Two galvanometers steer a laser beam down through a lens, and one piece must hold both. The datum is on the base plate under the second mirror; x is right, y forward, z up. A 5 mm beam arrives from the front at x = 20, z = 30, meets the first mirror at y = 0, crosses to the second and drops through a 74 mm lens centred on the datum, which rises 6 mm above the plate. The galvanometers are 22 mm in diameter with a 30 mm collar, notched for a 3 mm pin 14.5 mm off axis. The first stands upright at x = 20, its collar's underside at z = 61. The second lies along y at x = 0, z = 30, its collar's rear face at y = −39. The plate is 15 mm thick. Alignment must survive field vibration and refitting. Yearly need: 24.

The angle between the two axes matters most, so both bores belong in one piece of metal. I mill it from a block of 6061 as an upside-down L. A 16 mm thick column stands behind the lens, 2 mm clear of its rim, and a 14 mm slab reaches forward from its top. The front and the space under the slab stay open for the beam.

Each 22 mm bore ends at a face on which the galvanometer's collar rests, which sets the mirror's distance. A 3 mm dowel in the collar's notch sets its angle, and an M4 set screw from the side holds the body.

Two M4 screws from below fasten the foot. It sits on two dowels in the plate, one in a close hole and one in a short slot, so it returns to its place without binding. Black anodising cuts stray reflections; the fits are masked.

The part in build123d (millimetres):

```python
"""Scanner block."""

from functools import cache
from build123d import *

X, Y, Z = Vector(1, 0, 0), Vector(0, 1, 0), Vector(0, 0, 1)
UP = (Align.CENTER, Align.CENTER, Align.MIN)
PITCH = {3: 0.5, 4: 0.7, 5: 0.8, 6: 1, 8: 1.25, 10: 1.5, 20: 2.5}
BASE_T = 15
DOWEL_PLAY, SLOT_PLAY, SLOT_TRAVEL = 0.02, 0.04, 1
SLOT_DEPTH = {3: 6, 5: 7}  # by the dowel's diameter
BEAM_HEIGHT = 45
MIRROR_GAP = 20
GALVO_D = 22
GALVO_PIN = 14.5
SCAN_BLOCK = ((-20, 38), (-55, -39, 18), (47, 61))  # x; y of back, step and front; z of step and top
SCAN_SCREWS = [(-13, -47), (30, -47)]
SCAN_DOWELS = [(-2, -47), (19, -47)]


def on(at, way, x=None):
    """The place at a point whose z points along way."""
    return Plane(origin=Vector(at), z_dir=way, x_dir=x).location


def block(xs, ys, zs, mode=Mode.ADD):
    with Locations((sum(xs) / 2, sum(ys) / 2, sum(zs) / 2)):
        Box(abs(xs[1] - xs[0]), abs(ys[1] - ys[0]), abs(zs[1] - zs[0]), mode=mode)


def boss(d, length, way, *spots, mode=Mode.ADD):
    with Locations(*[on(at, way) for at in spots]):
        Cylinder(d / 2, length, align=UP, mode=mode)


def bore(d, depth, way, *spots):
    boss(d, depth, way, *spots, mode=Mode.SUBTRACT)


def drilled(d, depth, way, *spots):
    """Blind holes that end in the drill's point."""
    bore(d, depth, way, *spots)
    with Locations(*[on(Vector(at) + way * depth, way) for at in spots]):
        Cone(d / 2, 0, 0.3 * d, align=UP, mode=Mode.SUBTRACT)


def tapped(d, depth, way, *spots):
    """Blind coarse threads, drilled two pitches deeper."""
    drilled(round(d - PITCH[d] + 0.01, 1), depth + 2 * PITCH[d], way, *spots)
    bore(d, depth, way, *spots)


def slots(plane, travel, width, depth, *middles):
    with BuildSketch(plane) as outline:
        with Locations(*middles):
            SlotCenterToCenter(travel, width)
    extrude(outline.sketch, amount=depth, mode=Mode.SUBTRACT)


def dowel_seats(d, depth, way, hole, slot):
    """A reamed hole places the piece, and a slot along x keeps it from turning."""
    drilled(d + DOWEL_PLAY, depth, way, hole)
    slots(Plane(origin=Vector(slot), x_dir=X, z_dir=way), SLOT_TRAVEL, d + SLOT_PLAY, SLOT_DEPTH[d], (0, 0))


@cache
def make_scanner_block():
    """Holds both galvanometers over the lens, each against its collar and clocked by a dowel; its origin is on the plate under the second mirror."""
    xs, (back, step, front), (under, top) = SCAN_BLOCK
    height = BEAM_HEIGHT - BASE_T
    with BuildPart() as mount:
        block(xs, (back, front), (0, top))
        block(xs, (step, front), (0, under), Mode.SUBTRACT)
        bore(GALVO_D, top - under, -Z, (MIRROR_GAP, 0, top))
        bore(GALVO_D, step - back, Y, (0, back, height))
        bore(4, xs[1] - MIRROR_GAP, -X, (xs[1], 0, (under + top) / 2))
        bore(4, -xs[0], X, (xs[0], (back + step) / 2, height))
        tapped(4, 12, Z, *SCAN_SCREWS)
        dowel_seats(3, 7, Z, *SCAN_DOWELS)
        drilled(3, 8, -Z, (MIRROR_GAP - GALVO_PIN, 0, top))
        bore(3, step - back, Y, (GALVO_PIN, back, height))
    return mount.part


result = make_scanner_block()
```
